- The cushion between a patient's sole and a metal foot plate.
- The plate is 285 mm long and 127 mm wide, with corners of 42.5 mm radius. Four countersunk screws lie just below its surface.
- A 1.5 mm imitation leather cover is stretched over cushion and plate together. Its top edge has to come out rounded, about 4 mm on the outside.
- Load: up to 250 N from the foot, for hours at a time.
- The cover keeps fluids off. Cushion and cover are changed together.
- 300 a year.

Under 250 N, spread over some 200 cm² of sole, the pressure is about 12 kPa. That would squash soft upholstery foam, which gives by 40% at some 3 to 6 kPa. So the sheet must be closed-cell polyethylene or EVA foam that takes at least 40 kPa to give by 25%; under 12 kPa it gives by roughly 8%, or 0.6 mm, and somewhat more after hours. It can be cut flat with no shaping. I take 8 mm, enough to hide the plate and its screw heads from the heel.

The outline follows the plate but stays 2 mm inside it all round: 281 × 123 mm, with corners of 40.5 mm radius. Cut flush with the plate, the foam would push a square edge into the cover. Set back, it lets the leather roll over in the rounded edge that is wanted.

There are no holes. The screws lie below the plate's surface, and the foam is glued to the cover, so both come off in one piece.

The part in CadQuery (millimetres):

```python
"""Sole foam."""

import cadquery as cq

SOLE_T0, SOLE_T1, SOLE_W, SOLE_R = -42, 246, 130, 44
FOAM_T = 8
SKIN_T = 1.5


def sole(inset, thickness):
    return (
        cq.Workplane("XY")
        .center((SOLE_T0 + SOLE_T1) / 2, 0)
        .rect(SOLE_T1 - SOLE_T0 - 2 * inset, SOLE_W - 2 * inset)
        .extrude(thickness)
        .edges("|Z")
        .fillet(SOLE_R - inset)
    )


foam = sole(SKIN_T + 2, FOAM_T)

result = foam
```
